At the mouth of a crane's string guide, the rising claw pushes on a disc and so slides the guide in against a spring. The disc sits on the guide's 5 mm spigot, against a 6 mm shoulder, and the spigot's thin brass end is flared over to hold it. The spring, 8 mm outside, presses on the inner face with up to 3.5 N; the claw's flat neck, 21 mm across, meets the outer face once every 30 seconds. From shoulder to outer face there are 2.5 mm, so that the disc ends level with the cover, where it passes through a slot 14 mm wide. Make 3,000 a year.

Its diameter has to lie between the 8 mm spring and the 14 mm slot. At 12 mm the spring has 2 mm of ledge all round, and the disc passes the slot with 1 mm at each side.

The outer face must stay flat for the claw, so the flare can't stand proud. A 90° countersink, 0.5 mm deep, takes it in and locks the disc against the shoulder.

I turn it from C360 brass bar: countersink, ream to 5 mm, part off. The disc itself isn't formed, so it can be a free-cutting brass; only the guide needs a ductile one. A 0.3 mm chamfer breaks the edge of the outer rim.

CAD program (CadQuery, mm):

```python
"""Guide disc."""

import cadquery as cq

EDGE_BREAK = 0.3
GUIDE_SPIGOT = 5
DISC_D = 12
DISC_T = 2.5
DISC_SINK = 0.5


r, bore, c = DISC_D / 2, GUIDE_SPIGOT / 2, EDGE_BREAK

# Half the section of a round piece, as radius and height.
disc = (
    cq.Workplane("XZ")
    .polyline([
        (bore, 0),
        (r, 0),
        (r, DISC_T - c),
        (r - c, DISC_T),
        (bore + DISC_SINK, DISC_T),
        (bore, DISC_T - DISC_SINK),
    ])
    .close()
    .revolve(360, (0, 0), (0, 1))
)

result = disc
```
